This piece joins the welded gearbox head of a part positioner to the top of its column, so that the head can be lifted off. Take the gearbox's mounting face as x = 0, with x running away from the table, and the head's middle as y = 0: the front plate stands from x = -2 to 30, the side plates run on to 262 with outer faces at y = ±232, and a removable back plate ends at 281; the column's top is 25.4 mm thick, spans y = ±282 and reaches from x = -54 to 431. The joint holds 14 kN·m that tips the head toward the table and a peak of 7.8 kN·m about x, in 20 machines a year.

The screws must be reachable with the head closed, so they stand outside its side plates: six M16 at y = ±258 and x = 40, 131 and 222, in 18 mm holes.

Tipping about the front edge loads the three rows in proportion to their distance, which gives about 22.5 kN on each rear screw. The twist adds 7.8 / (3 x 0.516) = 5 kN. Together that is 27.5 kN, or 175 N/mm² on an M16.

Each screw pulls 26 mm outside the side plate. Over a 91 mm strip of 25.4 mm plate this bends it to 27,500 x 26 / 9,790 = 73 N/mm², well inside S235.

The plate is 283 x 564 mm with 10 mm corners. It is flame-cut, which suits this thickness, drilled in a jig to match the column, and coated after the head is welded.

CAD program (CadQuery, mm):

```python
"""Head foot."""

import cadquery as cq

FLANGE_PLATE = 19.05
SLAB = 25.4
SKIM = 2  # stock on a face that is milled after welding
TILT_GEAR_FACE = 75
PILOT = 6  # depth to which an output enters its link
L_BACK = 2140
TILT_HEAD_X = L_BACK - PILOT + TILT_GEAR_FACE
TILT_HEAD_BACK = 2471
COLUMN_HALF = 282

TILT_HEAD_BOLTS = [
    (x, y)
    for x in (TILT_HEAD_X + 40, (TILT_HEAD_X + TILT_HEAD_BACK) / 2, TILT_HEAD_BACK - 40)
    for y in (-(COLUMN_HALF - 24), COLUMN_HALF - 24)
]

length = TILT_HEAD_BACK + FLANGE_PLATE - TILT_HEAD_X

foot = (
    cq.Workplane("XY")
    .box(length + SKIM, 2 * COLUMN_HALF, SLAB, centered=(False, True, False))
    .translate((-SKIM, 0, 0))
    .edges("|Z")
    .fillet(10)
    .faces(">Z")
    .workplane(origin=(0, 0, 0))
    .pushPoints([(x - TILT_HEAD_X, y) for x, y in TILT_HEAD_BOLTS])
    .hole(18)
)

result = foot
```
